A toy robot's arm must swing with its drive, yet a child must be able to turn it all round in steps of 30 degrees or less, against 0.05 to 0.07 N m. The piece that joins the two lies on the shoulder axis; from the robot's middle it meets a square socket of 6.94 mm between 27 and 33 mm, the end of a 3 mm rod at 35, the chest wall from 40 to 41.5 with a 10.9 mm hole split across its middle, the arm's bearing of 14.2 mm from 41.8 to 51.8, and a rib of the arm at 58. Between 52 and 57.8 a nylon jaw presses inward with 6 N; its round nose has a radius of 2 mm, its centre rests 10.9 mm from the axis and can lift 0.8. It is used indoors, lightly greased, and 200,000 are needed a year.

This piece is a key, a bearing and a detent in line, so I mould it as one in acetal, which slides well in the ABS arm and under the nylon jaw.

The notched wheel has 15 notches, or 24 degrees a step. Its flanks lean so that the jaw gives way at 6 × 10.9 × tan 35° = 46 N mm before friction, and friction brings it into the wanted range. The tips reach 9.5 mm from the axis and the roots 8.4. The wheel is wider than the arm's bearing, so the arm can't be pulled off.

A journal of 14 mm fills that bearing. Next to it a groove, 10.5 mm at its bottom and 2.1 wide, takes the chest wall. When the chest closes, the hub is trapped. Two slides form the groove.

The 7 mm square presses into the socket, and a blind hole of 3.2 mm clears the rod. The outer end is cored out, which leaves about 1.5 mm of wall round the journal.

The model, in FreeCAD:

```python
"""Shoulder hub. From the rocker's square, through the torso's wall, to the notched wheel inside the arm; x from the robot's middle."""

import math
import FreeCAD as App
import Part
from FreeCAD import Vector

RIB_DRAFT = 0.5
ARM_X = 58  # the seam of the shoulder armour
PIN_D = 3
ROD_L = 70
ROCKER_X = 25
ROCKER_T = 2
KEY = 7
KEY_L = 6
KEY_X = ROCKER_X + ROCKER_T
HUB_D, HUB_NECK, HUB_GROOVE = 14, 10.5, (39.6, 41.7)
STAR_NOTCHES, STAR_TIP, STAR_ROOT, STAR_FLANK, STAR_X0, STAR_X1 = 15, 9.5, 8.4, 35, -6, -0.2


def face(points):
    """A flat face from its corners."""
    return Part.Face(Part.makePolygon(points + points[:1]))


def rim(outline, d, inset):
    """The corners of a counter-clockwise outline (y, z) at x = d, drawn in by inset."""
    points = [Vector(d, y, z) for y, z in outline]
    corners = []
    for k, p in enumerate(points):
        a = (p - points[k - 1]).normalize()
        b = (points[(k + 1) % len(points)] - p).normalize()
        inward = Vector(0, -a.z - b.z, a.y + b.y).normalize()
        corners.append(p + inward * (inset / math.cos(a.getAngle(b) / 2)))
    return corners


def prism(outline, d0, d1, draft):
    """The outline at d0, drawn out to d1 and narrowing on the way."""
    low = rim(outline, d0, 0)
    high = rim(outline, d1, abs(d1 - d0) * math.tan(math.radians(draft)))
    sides = [face([low[k - 1], low[k], high[k], high[k - 1]]) for k in range(len(low))]
    shell = Part.makeShell([face(low), *sides, face(high)])
    shell.sewShape()
    return Part.makeSolid(shell)


def turned(profile):
    """A body of revolution about the x axis from corners (radius, place along the axis)."""
    section = face([Vector(x, radius, 0) for radius, x in profile])
    return section.revolve(Vector(0, 0, 0), Vector(1, 0, 0), 360)


def polar(radius, angle):
    return radius * math.cos(math.radians(angle)), radius * math.sin(math.radians(angle))


def pilot(tip, floor, diameter):
    """Cored hole with a lead-in."""
    narrow = diameter / 2 - (floor - tip) * math.tan(math.radians(0.5))
    return turned([(0, tip - 0.2), (diameter / 2 + 0.5, tip - 0.2), (diameter / 2, tip + 0.3), (narrow, floor), (0, floor)])


pitch, end, r, (near, far) = 360 / STAR_NOTCHES, ARM_X + STAR_X1, HUB_D / 2, HUB_GROOVE
flank = math.degrees(math.acos(STAR_ROOT / STAR_TIP * math.cos(math.radians(STAR_FLANK)))) - STAR_FLANK
star = [polar(radius, 90 + k * pitch + a) for k in range(STAR_NOTCHES) for radius, a in ((STAR_TIP, -flank), (STAR_ROOT, 0), (STAR_TIP, flank))]

hub = turned([(0, KEY_X + KEY_L), (4.7, KEY_X + KEY_L), (4.8, 37.8), (r - 0.2, 37.8), (r - 0.18, near - 0.5), (r - 0.7, near),
    (HUB_NECK / 2, near), (HUB_NECK / 2, far), (r - 0.6, far), (r - 0.1, far + 0.5), (r + 0.05, end - 1), (0, end - 1)])
wheel = prism(star, end, ARM_X + STAR_X0, RIB_DRAFT)

key = Part.makeBox(KEY_L, KEY, KEY, Vector(KEY_X + 0.1, -KEY / 2, -KEY / 2))
key = key.makeFillet(1.2, [e for e in key.Edges if e.BoundBox.XLength > KEY_L / 2])
key = key.makeChamfer(0.35, [e for e in key.Edges if e.CenterOfMass.x < KEY_X + 0.2])

hub = hub.fuse([wheel, key]).removeSplitter()
bore = turned([(0, end + 1), (5.6, end + 1), (5.45, 43.5), (3.7, 43.5), (3.6, 39), (2.6, 36.8), (0, 36.8)])
hub = hub.cut([bore, pilot(KEY_X + 0.1, ROD_L / 2 + 0.3, PIN_D + 0.22)]).removeSplitter()

result = hub
Part.show(result)
```
